This is the steering axle of a robot's wheel fork, needed 480 times a year. Taking the top of the fork's 6.35 mm crown as z = 0, it mates with a 24.3 mm hole in the crown and M6 screws from below at (±19, ±13); a carrier whose underside is at z = 11; a 30 mm lip seal from 11 to 18; two taper bearings of 25 mm bore at 21 to 36 and 43 to 58; a gear of 25 mm bore with a 6 mm key, from 58 to 75; an M25 x 1.5 shaft nut 7 mm high on the gear; and an encoder ring of 20 mm bore, 10 mm high, from 83. A 15 mm rubber plug shuts the pin's bore from -4 to 8. The tyre skids sideways with 223 N at the floor, 228 mm below the crown, and jolts treble that. Steering brings 25 N m at peak, and the lower end is wet.

The side load bends the pin most at the lower bearing: 223 N x 249 mm = 55.5 N m. With 25 mm outside and a 15 mm bore the section is 1,335 mm³, so the stress is 42 MPa, or 125 MPa in a jolt. C45 steel carries that. The seal's track isn't hardened, as steering turns it slowly.

The pin is turned in two holdings. Its diameters step down from 56 to 30, 25 and 20 mm, so seal, bearings, gear, nut and ring all slide on from the top, and the nut holds bearings and gear against the 30 mm shoulder. No spacer stands between the bearings' inner rings, so the nut's force passes through the rollers: it is tightened only until the bearings have no play, and is held there with thread lock.

The flange is 8 mm thick and clears the carrier by 3 mm. Its four holes are tapped, and a 24 mm spigot centres the fork.

The bore saves about 0.14 kg and costs only 13% of the bending section. Its price is at the keyway, whose floor has 1.5 mm left over the bore. No wheel load bends the pin there.

CAD program (FreeCAD, mm):

```python
"""Kingpin."""

import math
import FreeCAD as App
import Part
from FreeCAD import Vector

CROWN_Z = 228  # top of the fork
FORK_SCREWS = [(x, y) for x in (-19, 19) for y in (-13, 13)]
PIN_FLANGE_D = 56
PIN_FLANGE_T = 8
PIN_SPIGOT_D = 24
PIN_BORE = 15
PIN_SEAL_D, PIN_D, ENCODER_BORE = 30, 25, 20
CARRIER_Z = 239
CARRIER_H = 50
CARRIER_TOP = CARRIER_Z + CARRIER_H
BEARING_W = 15
BEARING_LAND = 7
LOWER_BEARING_Z = CARRIER_Z + 10
LAND_Z = LOWER_BEARING_Z + BEARING_W
UPPER_BEARING_Z = LAND_Z + BEARING_LAND
BEARING_TOP = UPPER_BEARING_Z + BEARING_W
GEAR_FACE = 12
GEAR_Z = CARRIER_TOP + 2
GEAR_TOP = GEAR_Z + GEAR_FACE
KEY_W, KEY_L, KEY_DEPTH, KEY_Z = 6, 12, 3.5, BEARING_TOP + 7.5  # DIN 6885 A
NUT_H = 7
ENCODER_H = 10
ENCODER_Z = GEAR_TOP + NUT_H + 1


def rounds(d, z0, z1, at=((0, 0),)):
    """Upright cylinders."""
    return [Part.makeCylinder(d / 2, z1 - z0, Vector(x, y, z0)) for x, y in at]


def contour(points):
    """Diameters and heights of a turned outline; a third number chamfers that corner."""
    out = []
    for k, (d, z, *edge) in enumerate(points):
        for other in (points[k - 1], points[(k + 1) % len(points)]) if edge else ():
            run = math.hypot((other[0] - d) / 2, other[1] - z)
            out.append((d + (other[0] - d) * edge[0] / run, z + (other[1] - z) * edge[0] / run))
        out += [] if edge else [(d, z)]
    return out


def half_section(points):
    corners = [Vector(d / 2, 0, z) for d, z in contour(points)]
    return Part.Face(Part.makePolygon(corners + corners[:1]))


PIN_THREAD = (GEAR_TOP - 2.5 - CROWN_Z, ENCODER_Z - CROWN_Z)  # M25 x 1.5
KINGPIN = [(PIN_SPIGOT_D, -6, 0.5), (PIN_SPIGOT_D, 0), (PIN_FLANGE_D, 0, 0.5), (PIN_FLANGE_D, PIN_FLANGE_T, 0.5), (PIN_SEAL_D, PIN_FLANGE_T), (PIN_SEAL_D, LOWER_BEARING_Z - CROWN_Z, 1), (PIN_D, LOWER_BEARING_Z - CROWN_Z),
           (PIN_D, PIN_THREAD[1], 1.2), (ENCODER_BORE, PIN_THREAD[1]), (ENCODER_BORE, PIN_THREAD[1] + ENCODER_H, 0.5), (PIN_BORE, PIN_THREAD[1] + ENCODER_H, 0.5), (PIN_BORE, -6, 1.5)]

pin = half_section(KINGPIN).revolve(Vector(0, 0, 0), Vector(0, 0, 1), 360)
for screw in rounds(6, 0, PIN_FLANGE_T, FORK_SCREWS):
    pin = pin.cut(screw)

x, z, r = PIN_D / 2 - KEY_DEPTH, KEY_Z - CROWN_Z, KEY_W / 2
low, high = z - KEY_L / 2 + r, z + KEY_L / 2 - r
slot = Part.Wire([
    Part.LineSegment(Vector(x, r, low), Vector(x, r, high)).toShape(),
    Part.Arc(Vector(x, r, high), Vector(x, 0, high + r), Vector(x, -r, high)).toShape(),
    Part.LineSegment(Vector(x, -r, high), Vector(x, -r, low)).toShape(),
    Part.Arc(Vector(x, -r, low), Vector(x, 0, low - r), Vector(x, r, low)).toShape(),
])
pin = pin.cut(Part.Face(slot).extrude(Vector(KEY_DEPTH + 1, 0, 0)))  # runs out past the pin

result = pin
Part.show(result)
```
